Floor plate of a restaurant robot, 78 kg laden, on mopped floors; 200 a year. From the floor under the drive axle's middle (x sideways, y rearward), its underside lies at z 28 mm; it clears two 150×40 wheels at x ±190, which come off sideways, and casters sweeping 60 radius at (±135, −201) and (±155, 165), whose brackets are welded onto it 66–72 to each side. It takes M8 pillars at (±72, −112) and (±110, 100), M8 spring rods at (±121, −58), forks at (±121, −116) with M6 screws at (±12, ±8) and 5 mm pins at ±21, M5 screws at (±55, 76/196), (±90, 118) and (±16, 244), M4 at (±190, ±95), floor sensors at (±135, 238) with M3 at ±16, a 10 mm drain tube at (186, −118), and the 568×550 mm skirt's M4 screws at z 55: x ±247 in front, x ±95 behind, y ±100 beside.

Nearly everything low in the robot bolts here, so one flat steel sheet with nearly all its holes cut in one setting keeps the positions true. At 5 mm it gives an M4 thread seven turns and an M5 six, so most small screws need no nuts.

The outline is 524 × 511 mm with 125 mm corners, which keeps it inside the skirt. The wheel notches are 148 mm long and open to the sides, so once the robot is jacked up and its sprung wheels hang free, a wheel slides off its axle and the plate stays on. Casters get openings 130 mm wide, 5 mm beyond their sweep. The rear ones are closed circles; the front ones would cross the plate's edge, so they run out as notches.

Eight ears, 12 mm wide, are bent up to z 62 and tapped M4 for the skirt. That saves eight brackets and their screws. Every hole in the plate has a mate; a spare pair of M4 holes would add two tappings and hold nothing.

The model, in CadQuery:

```python
"""Bottom plate. Its notches are open to the edge: a wheel comes off sideways."""

import math
import cadquery as cq

SIDES = (1, -1)
CORNERS = [(1, -1), (-1, -1), (1, 1), (-1, 1)]
Z = cq.Vector(0, 0, 1)
CLEAR = {3: 3.4, 4: 4.5, 5: 5.5, 6: 6.6, 8: 9}
BEND_R = {1.5: 2, 2: 2, 3: 4, 4: 5, 5: 6, 6: 7}  # inside radius for each sheet
WALL = 3
DRAFT = 0.025  # 1.4 degrees at each shell's parting
SEAT = 0.3  # between a flat tab's middle and the curved wall on it
BODY_ROWS = [(-5, 284, 275, 275, 3.9, 3.4), (30, 284, 275, 275, 3.9, 3.4), (60, 284, 275, 275, 3.9, 3.4), (85, 284, 272, 275, 3.8, 3.4),
             (130, 283, 258, 273, 3.35, 3.4), (190, 280, 237, 268, 3, 3.3), (300, 272, 219, 256, 2.8, 3.1), (460, 258, 215, 235, 2.8, 2.9),
             (550, 239, 210, 214, 2.8, 2.8), (610, 224, 199, 199, 2.8, 2.8), (650, 214, 189, 189, 2.8, 2.8), (690, 204, 179, 179, 2.8, 2.8),
             (730, 194, 168, 169, 2.8, 2.8), (780, 181, 152, 158, 2.8, 2.9), (835, 174, 138, 151, 2.7, 3.1), (895, 184, 137, 150, 2.6, 3.3),
             (945, 199, 150, 150, 2.6, 3.5), (1000, 213, 171, 150, 2.7, 3.5), (1060, 218, 177, 150, 2.7, 3.5), (1110, 219, 162, 147, 2.6, 3.3),
             (1155, 216, 126, 133, 2.5, 2.9), (1190, 201, 86, 107, 2.4, 2.6), (1218, 169, 52, 73, 2.3, 2.3), (1236, 118, 27, 40, 2.1, 2.1),
             (1243, 66, 13, 19, 2, 2), (1246, 20, 4, 6, 2, 2)]
HIP = 670
FOOT_SCREW_X, FOOT_SCREW_Z = 247, 55
PLATE_Z, PLATE_T = 28, 5
BASE, EAR_W = (524, -259, 252, 125), 12  # width, front, back, corner radius; ears for the skirt's screws
FRONT_CASTER, REAR_CASTER = (135, -201), (155, 165)  # the front pair stands as far forward as the skirt allows
CASTER_ROOM = 130
FRONT_PILLAR = (72, -112)
REAR_PILLAR = (110, 100)
BATTERY_Y = 136
BOX_STUDS = (55, 60)
TIE = (90, 118)
CHARGE_Y = 236
DROP_AT, DROP_SCREW, DROP_HOLE = (135, 238), 16, 10  # the drop sensors lie behind the rear casters
TRACK = 380
GEAR_FACE = 96
CARRIAGE = (50, 80, 60)
ROD_X = GEAR_FACE + CARRIAGE[0] / 2
PIVOT_Y = -116
FORK_SCREW = (12, 8)
FORK_DOWEL = 21
DOWEL_D = 5
ROD_Y = PIVOT_Y / 2
ROD_D = 8
WHEEL_NOTCH, GUARD = (144, 148), (50, 172, 166, 16)  # from, length; width, span, top, foot
DRAIN = (186, -118)
DRAIN_TUBE = (10, 8)


def fair(rows, count, sizes=4):
    """Rows at even steps along a natural spline through the given ones."""
    steps = [math.dist(a[:sizes], b[:sizes]) for a, b in zip(rows, rows[1:])]
    n, columns = len(rows), []
    knots = [sum(steps[:i]) for i in range(n)]
    for v in zip(*rows):
        ratio, bow, column = [0.0] * n, [0.0] * n, []
        for i in range(1, n - 1):
            pivot = 2 * (steps[i - 1] + steps[i]) - steps[i - 1] * ratio[i - 1]
            ratio[i] = steps[i] / pivot
            bow[i] = (6 * ((v[i + 1] - v[i]) / steps[i] - (v[i] - v[i - 1]) / steps[i - 1]) - steps[i - 1] * bow[i - 1]) / pivot
        for i in range(n - 2, 0, -1):
            bow[i] -= ratio[i] * bow[i + 1]
        for k in range(count):
            s = knots[-1] * k / (count - 1)
            i = min(sum(knot <= s for knot in knots) - 1, n - 2)
            t = (s - knots[i]) / steps[i]
            column.append(v[i] * (1 - t) + v[i + 1] * t + (((1 - t) ** 3 - (1 - t)) * bow[i] + (t ** 3 - t) * bow[i + 1]) * steps[i] ** 2 / 6)
        columns.append(column)
    return list(zip(*columns))


def on_oval(row, angle):
    """The point of a row's outline at an angle: 0 is +x, 90 the front."""
    z, half, front, back, n_front, n_back = row
    c, s = math.cos(math.radians(angle)), math.sin(math.radians(angle))
    depth, n = (front, n_front) if s > 0 else (back, n_back)
    r = (abs(c) ** n + abs(s) ** n) ** (-1 / n)
    x, y = half * r * c, -depth * r * s
    at_sides, at_rear = (DRAFT * min(max(v, 0), 1) for v in ((z - HIP + 200) / 150, (y > 0) * (HIP + 200 - z) / 150))
    return x * (1 - at_sides * abs(y) / half), y * (1 - at_rear * abs(x) / depth), z


FINE_ROWS = fair(BODY_ROWS, 1500)


def row_at(z):
    i = next(i for i, row in enumerate(FINE_ROWS) if row[0] > z)
    t = (z - FINE_ROWS[i - 1][0]) / (FINE_ROWS[i][0] - FINE_ROWS[i - 1][0])
    return [a + (b - a) * t for a, b in zip(FINE_ROWS[i - 1], FINE_ROWS[i])]


def spot(z, x=None, y=None, side=-1):
    """The plane that touches the body's shell at height z and the given x (side -1: in front) or y (side: the sign of x); its x is level, its z points out."""
    def point(z, angle):
        return cq.Vector(*on_oval(row_at(z), angle))
    low, high = ((0, 180) if side < 0 else (360, 180)) if y is None else ((-90, 90) if side > 0 else (270, 90))
    for _ in range(30):
        angle = (low + high) / 2
        p = point(z, angle)
        low, high = (angle, high) if (p.x > x if y is None else p.y > y) else (low, angle)
    level, rise = point(z, angle - 0.1) - point(z, angle + 0.1), point(z + 0.5, angle) - point(z - 0.5, angle)
    return cq.Plane(p, xDir=level, normal=level.cross(rise))


FRONT_FOOT = [spot(FOOT_SCREW_Z, x=s * FOOT_SCREW_X) for s in SIDES]
SIDE_FOOT = {s: [spot(FOOT_SCREW_Z, y=-100, side=s), spot(FOOT_SCREW_Z, y=100, side=s), spot(FOOT_SCREW_Z, x=s * 95, side=1)] for s in SIDES}
FOOT_SPOTS = [*FRONT_FOOT, *SIDE_FOOT[1], *SIDE_FOOT[-1]]


def level_of(plane):
    """The level direction out of a shell."""
    return cq.Vector(plane.zDir.x, plane.zDir.y, 0).normalized()


FOOT_SCREWS = [cq.Plane(p.origin, normal=level_of(p)) for p in FOOT_SPOTS]
PILLARS = [(s * x, y) for x, y in (FRONT_PILLAR, REAR_PILLAR) for s in SIDES]
CASTERS = [(s * x, y) for x, y in (FRONT_CASTER, REAR_CASTER) for s in SIDES]
RODS = [(s * ROD_X, ROD_Y) for s in SIDES]
FORK_HOLES, FORK_PINS = [(sx * FORK_SCREW[0], sy * FORK_SCREW[1]) for sx, sy in CORNERS], [(s * FORK_DOWEL, 0) for s in SIDES]
FORK_SCREWS, FORK_DOWELS = ([(s * ROD_X + x, PIVOT_Y + y) for s in SIDES for x, y in spots] for spots in (FORK_HOLES, FORK_PINS))
GUARD_SCREWS = [(sx * TRACK / 2, sy * (GUARD[1] / 2 + GUARD[3] - 7)) for sx, sy in CORNERS]
BOX_SPOTS = [(sx * BOX_STUDS[0], BATTERY_Y + sy * BOX_STUDS[1]) for sx, sy in CORNERS]
DROP_SCREWS = [(s * DROP_AT[0] + t * DROP_SCREW, DROP_AT[1]) for s in SIDES for t in SIDES]
TIES = [(s * TIE[0], TIE[1]) for s in SIDES]
CHARGE_FEET = [(s * 16, CHARGE_Y + 8) for s in SIDES]


def flange(plane, width, t, height, root):
    """A flange that rises along the plane's y, with its outer face at the plane's origin and the sheet toward -x."""
    bend = BEND_R[t] + t
    return (
        cq.Workplane(plane)
        .moveTo(-root, 0)
        .lineTo(-bend, 0)
        .tangentArcPoint((0, bend), relative=False)
        .lineTo(0, height)
        .lineTo(-t, height)
        .lineTo(-t, bend)
        .tangentArcPoint((-bend, t), relative=False)
        .lineTo(-root, t)
        .close()
        .extrude(width / 2, both=True)
    )


def deck(size):
    width, front, back, radius = size
    return (
        cq.Workplane("XY", origin=(0, (front + back) / 2, PLATE_Z))
        .rect(width, back - front)
        .extrude(PLATE_T)
        .edges("|Z")
        .fillet(radius)
    )


DOWEL_HOLE, DRAIN_WAY = DOWEL_D + 0.2, DRAIN_TUBE[0] + 2

base = cq.Workplane("XY", origin=(0, 0, PLATE_Z))
wheel_notches = (
    base.pushPoints([(s * (WHEEL_NOTCH[0] + 100), 0) for s in SIDES])
    .rect(200, WHEEL_NOTCH[1])
    .extrude(PLATE_T)
    .edges("|Z")
    .fillet(8)
)
caster_notches = (
    base.pushPoints([(x, y - CASTER_ROOM / 2) for x, y in CASTERS[:2]])
    .slot2D(2 * CASTER_ROOM, CASTER_ROOM, 90)
    .extrude(PLATE_T)
)


def at_notch_mouth(edge):
    c = edge.Center()
    return c.y < FRONT_CASTER[1] - 1 or (abs(c.x) > BASE[0] / 2 - 1 and abs(c.y) < WHEEL_NOTCH[1] / 2 + 1)


plate = (
    deck(BASE)
    .cut(wheel_notches)
    .cut(caster_notches)
    .edges("|Z")
    .filter(at_notch_mouth)
    .fillet(2)
)

for screw in FOOT_SCREWS:
    heel = screw.origin - screw.zDir * (WALL + SEAT)
    ear = cq.Plane((heel.x, heel.y, PLATE_Z), xDir=screw.zDir, normal=screw.zDir.cross(Z))
    plate = plate.union(flange(ear, EAR_W, PLATE_T, FOOT_SCREW_Z + 7 - PLATE_Z, 30))
for screw in FOOT_SCREWS:
    plate = plate.cut(cq.Workplane(screw).circle(4 / 2).extrude(3 * PLATE_T, both=True))

for d, spots in ((CASTER_ROOM, CASTERS[2:]), (CLEAR[8], PILLARS), (CLEAR[5], BOX_SPOTS), (DROP_HOLE, [(s * DROP_AT[0], DROP_AT[1]) for s in SIDES]),
                 (ROD_D, RODS), (CLEAR[6], FORK_SCREWS), (DOWEL_HOLE, FORK_DOWELS), (DRAIN_WAY, [DRAIN]),
                 (5, CHARGE_FEET + TIES), (4, GUARD_SCREWS), (3, DROP_SCREWS)):
    plate = plate.cut(base.pushPoints(spots).circle(d / 2).extrude(PLATE_T))

result = plate
```
